- Runs in the cam slot of a clamp's jaw, swings the jaw and wedges it shut.
- Slot: 6.5 mm wide, in a hardened steel jaw 4.7 mm thick.
- Pin: hardened 4 mm dowel through the roller's middle; the roller turns on it.
- Along the pin, 5.4 mm is free between a cross piece and a slider. The jaw lies inside this space, 0.5 mm from the cross piece.
- Load: up to 590 N across the pin, always on one flank when closing.
- Motion: 13 mm each way in 0.15 s, greased, open to dust.
- The diameter sets where a sheet is gripped, so it must repeat from piece to piece.
- Quantity: 3,000 a year.

The load meets a line only 4.5 mm long. With a radius of 3.15 mm, 590 N gives 0.418 × √(590 × 206,000 / (4.5 × 3.15)), about 1,200 MPa. That calls for bearing steel: 100Cr6, turned with stock, hardened through, then ground outside and in.

The outside is 6.3 mm, 0.2 less than the slot. The roller then touches one flank at a time and can roll; a tighter one would rub on the far side. The diameter is held to js7.

The bore is 4.05 mm, free on the dowel, and the wall is 1.1 mm. A length of 5.2 mm leaves about 0.2 mm of float and bears on all but 0.2 mm of the jaw's thickness. Chamfers of 0.3 mm break the outer rims.

The model, in OpenSCAD:

```openscad
// Cam roller.

$fn = 96;

eps = 0.01;

break_edge = 0.3;  // lead-ins and broken edges
cam_pin_d = 4;
pin_play = 0.05;
slot_w = 6.5;
slot_play = 0.2;  // it lies on the flank that opens the jaw, so that none of the lock is lost to it
roller_d = slot_w - slot_play;
roller_l = 5.2;

// Cylinder standing on z = 0, with both rims chamfered by c
module chamfered_cylinder(d, h, c) {
    r = d / 2;
    rotate_extrude()
        polygon([
            [0, 0],
            [r - c, 0],
            [r, c],
            [r, h - c],
            [r - c, h],
            [0, h]
        ]);
}

module roller() {
    difference() {
        chamfered_cylinder(roller_d, roller_l, break_edge);
        translate([0, 0, -eps])
            cylinder(d = cam_pin_d + pin_play, h = roller_l + 2 * eps);
    }
}

roller();
```
